Please design the small part that grips the end of a toothed belt against its anchor block. The belt is fixed at both ends, and a motor-driven tower pulls itself along it.

The belt is 6 mm wide and 1.4 mm thick with teeth at 2 mm pitch. It lies with its back on a flat, upright face 12 mm wide, teeth outward. The face has two M3 threads, 5.5 mm above and 5.5 mm below the belt's middle.

Room is short: 9.5 mm from the belt's middle up to the top of the block, and 8.5 mm from the block's face to an end stop in front, screw heads included.

The motor can pull 47 N on the belt, on top of the set tension. The fitters must be able to release and re-grip the belt with hand tools. It sits under a cover and stays dry. Each instrument has two belt ends, so 600 a year.

A flat plate is enough, laser cut from 2 mm 5052-H32 and tumbled to take off the edges. It needs no bend and no tool of its own.

It measures 12 x 19 mm with 1.5 mm corners. The 12 mm match the block and cover six teeth of the belt. The two 3.4 mm holes are 11 mm apart, so an M3 screw passes 1 mm clear of each edge of the belt.

The belt is held by friction on both faces. With a coefficient of 0.3, 47 N needs 47 / (2 x 0.3) = 78 N of squeeze, or 39 N a screw. Taken at mid-span, that bends the plate with 78 x 11 / 4 / 8 = 27 MPa. The set tension raises this in proportion, which the sheet and the screws can bear.

Belt, plate and a low screw head together stand about 5 mm out, inside the 8.5 mm available.

The model, in CadQuery:

```python
"""Belt clamp."""

import cadquery as cq

CLEAR = {3: 3.4, 4: 4.5, 5: 5.5}

CLAMP_BOLTS = [(0, -5.5), (0, 5.5)]

result = (
    cq.Workplane("XY")
    .rect(12, 19)
    .extrude(2)
    .edges("|Z")
    .fillet(1.5)
    .faces(">Z")
    .workplane(origin=(0, 0, 2))
    .pushPoints(CLAMP_BOLTS)
    .hole(CLEAR[3])
)
```
